- Closes the connection box behind a robot's turret. Datum: x rearward from the turret axis, y sideways, z up from the table.
- Four M3 standoffs end at x 79.6: y ±22, z 48 and 96.
- A 25-pin D-sub's flange lies at x 79.6, z 62: standard cut-out, jack screws at y ±23.52.
- Side covers: inner faces at y ±64; their flanges lap over the back and take M3 screws at y ±56, z 35 and 145.
- The rear plate in front ends at z 151, rear face at x 54. Above it, up to the box's top, the upper arm's rear edge swings back to x 55 at its stop.
- Air elbow, M6, at y -36, z 126. A 4 mm tube leaves upward at x 68, y -36.
- Two 3 mm motor leads enter at y ±45, z 112, with 12 mm plugs already fitted.
- The box spans z 20 to 165. Cable clips bolt through to the lower standoffs.
- 300 a year, indoors.

One strip of 1 mm 5052 sheet forms sill, back, top and front lip with three bends. Every hole is laser-cut in the flat, so connector, standoffs and air elbow line up without drilling. Powder coating finishes it.

The back's inside face lies at x 79.6, where standoffs and D-sub flange meet it together. Jack screws clamp the connector to the sheet, so plugging in doesn't load its solder joints. Cable pull goes through the clips into the standoffs.

The strip is 126 mm wide, 1 mm short of each side cover's inner face. Four holes are meant for pressed-in nuts for the side covers' screws, since 1 mm sheet is too thin to thread. They are cut to 4.25 mm, with nothing under, and kept free of powder until the nuts are in: the usual M3 clinch nut's shank measures up to 4.22 mm, 0.02 mm too thick for a 4.2 mm hole.

The motor leads' plugs wouldn't pass an 8 mm grommet hole. A 4 mm slit therefore runs from each hole to the edge: the lead slides in sideways, and a split grommet closes round it.

The lip comes down to z 151, level with the rear plate's top.

CAD program (CadQuery, mm):

```python
"""Rear cover. Top, back and sill of the rear box, with a lip in front that comes down to the rear plate."""

import math
import cadquery as cq

PLATE = 4
CLEAR = {3: 3.4, 4: 4.5}
CHEEK_REAR = 50
REAR_TOP = 151
REAR_FACE = CHEEK_REAR + PLATE
LOWER_POSTS, UPPER_POSTS = ([(y, z) for y in (-22, 22)] for z in (48, 96))
POSTS = LOWER_POSTS + UPPER_POSTS
SHEET, BEND_R = 1, 1
COVER_HALF = 65
BOX_BOTTOM = 20
BOX_TOP = 165
BOX_FRONT = REAR_FACE + 2
BOARD_POST = 18
BOARD_T = 1.6
COVER_POST = 6
BOARD_X = REAR_FACE + BOARD_POST
BOX_INSIDE = BOARD_X + BOARD_T + COVER_POST
BOX_BACK = BOX_INSIDE + SHEET
BOX_HALF = COVER_HALF - SHEET - BEND_R
BOX_SILL = 66
SIDE_SCREWS = [(56, 35), (56, 145)]     # y and z
CLINCH_NUTS = [(s * y, z) for s in (-1, 1) for y, z in SIDE_SCREWS]
CLINCH_HOLE = 4.25              # for M3 clinch nuts: nothing under, and no powder in it until the nut is in
GROMMET_HOLE = 8
LEAD_HOLES, LEAD_SLIT = [(-45, 112), (45, 112)], 4      # y and z; a lead with its plugs slides in from the edge, then a slit grommet goes round it
TUBE_HOLE = (68, -36)
AIR_PORT, AIR_PORT_HOLE = (-36, 126), 6.2   # y and z
DSUB_Z, DSUB_WINDOW, DSUB_EARS, DSUB_EAR_HOLE = 62, (42.5, 11.4), (-23.52, 23.52), 3.1      # cut-out for a D-sub 25 behind the panel (IEC 60807-3)
DSUB_JACKS = [(y, DSUB_Z) for y in DSUB_EARS]


def d_shape(width, height, corner):
    """The corner centres of a D-sub's shell, wide side up as it stands on the board: its flanks lean by 10 degrees."""
    x, y = width / 2 - corner, height / 2 - corner
    short = x - 2 * y * math.tan(math.radians(10))
    return [(-short, -y), (short, -y), (x, y), (-x, y)]


r, R = BEND_R, BEND_R + SHEET   # inside and outside of a bend
cover = (
    cq.Workplane("XZ")
    .moveTo(BOX_SILL, BOX_BOTTOM)
    .lineTo(BOX_BACK - R, BOX_BOTTOM)
    .tangentArcPoint((R, R))
    .lineTo(BOX_BACK, BOX_TOP - R)
    .tangentArcPoint((-R, R))
    .lineTo(BOX_FRONT + R, BOX_TOP)
    .tangentArcPoint((-R, -R))
    .lineTo(BOX_FRONT, REAR_TOP)
    .lineTo(BOX_FRONT + SHEET, REAR_TOP)
    .lineTo(BOX_FRONT + SHEET, BOX_TOP - R)
    .tangentArcPoint((r, r))
    .lineTo(BOX_BACK - R, BOX_TOP - SHEET)
    .tangentArcPoint((r, -r))
    .lineTo(BOX_INSIDE, BOX_BOTTOM + R)
    .tangentArcPoint((-r, -r))
    .lineTo(BOX_SILL, BOX_BOTTOM + SHEET)
    .close()
    .extrude(BOX_HALF, both=True)
)

back = cq.Workplane("YZ", origin=(BOX_INSIDE, 0, 0))
window = [(y, z + DSUB_Z) for y, z in d_shape(*DSUB_WINDOW, 3.3)]
cover = cover.copyWorkplane(back).polyline(window).close().offset2D(3.3, "arc").cutBlind(SHEET)
for places, d in ((POSTS, CLEAR[3]), (DSUB_JACKS, DSUB_EAR_HOLE), (CLINCH_NUTS, CLINCH_HOLE), (LEAD_HOLES, GROMMET_HOLE), ([AIR_PORT], AIR_PORT_HOLE)):
    cover = cover.copyWorkplane(back).pushPoints(places).circle(d / 2).cutBlind(SHEET)
for y, z in LEAD_HOLES:
    cover = (
        cover.copyWorkplane(back)
        .pushPoints([(math.copysign(BOX_HALF, y), z)])
        .rect(2 * (BOX_HALF - abs(y)), LEAD_SLIT)
        .cutBlind(SHEET)
    )

top = cq.Workplane("XY", origin=(0, 0, BOX_TOP))
cover = cover.copyWorkplane(top).pushPoints([TUBE_HOLE]).circle(GROMMET_HOLE / 2).cutBlind(-SHEET)

result = cover
```
